The clamp on our palletizer is guided by two 25 mm steel rods, each running in a ball bush inside an aluminium tube. The bush is a push fit and could creep out at the top. Design what keeps it in.

The tube is 54 mm outside and bored 40 H7, with a 0.5 mm chamfer at the mouth. With the tube's top face as datum, the bush ends 5 mm down. The rod passes through the middle and must not be touched. Its own end cap never comes closer than 30 mm above the tube.

Should a rod seize in its bush, the clamp's cylinder drags the bush upward with 633 N. There is no room for screws in the tube's 7 mm wall. Forty a year, in a dusty room.

With no room for screws, the cap is pressed in. Its spigot, 5 mm long, fills the space above the bush and holds it down. A 54 mm flange, 5 mm thick, seats on the tube's top and sets the depth.

The spigot is 40.08 mm in a 40 H7 bore. For aluminium in aluminium that gives about 23 MPa of pressure, and with a friction of 0.15, over the 4 mm between the chamfers, it holds some 1.7 kN. At the bore's upper limit it still holds about 1.2 kN, above the 633 N of a seized rod. The tube's wall is stretched to about 78 MPa, which 6061-T6 bears.

A 27 mm hole clears the rod by 1 mm all round and leaves little way in for dust. A 0.5 mm chamfer starts the spigot straight. All of it is turned in one setting.

The model, in build123d:

```python
"""Guide cap."""

from functools import cache
from build123d import *

STANDING = (Align.CENTER, Align.CENTER, Align.MIN)
CUT = Mode.SUBTRACT
LEAD_IN = 0.5
GUIDE = (54, 140)
GUIDE_BORE = 27
BALL_BUSH = (40, 112)
GUIDE_CAP = 5
PRESS = 0.08


def disc(d, z0, z1, points=((0, 0),), mode=Mode.ADD):
    with Locations(*[(x, y, min(z0, z1)) for x, y in points]):
        Cylinder(d / 2, abs(z1 - z0), align=STANDING, mode=mode)


def bore(d, z0, z1, points=((0, 0),)):
    disc(d, z0, z1, points, CUT)


def lead_in(part, d, z, size=LEAD_IN):
    """Chamfers the rim of diameter d at height z."""
    chamfer([e for e in part.edges().filter_by(GeomType.CIRCLE) if abs(2 * e.radius - d) < 0.001 and abs(e.arc_center.Z - z) < 0.001], size)


@cache
def make_guide_cap():
    with BuildPart() as part:
        disc(GUIDE[0], 0, GUIDE_CAP)
        disc(BALL_BUSH[0] + PRESS, -GUIDE_CAP, 0)
        bore(GUIDE_BORE, -GUIDE_CAP, GUIDE_CAP)
        lead_in(part, BALL_BUSH[0] + PRESS, -GUIDE_CAP)
    return part.part


result = make_guide_cap()
```
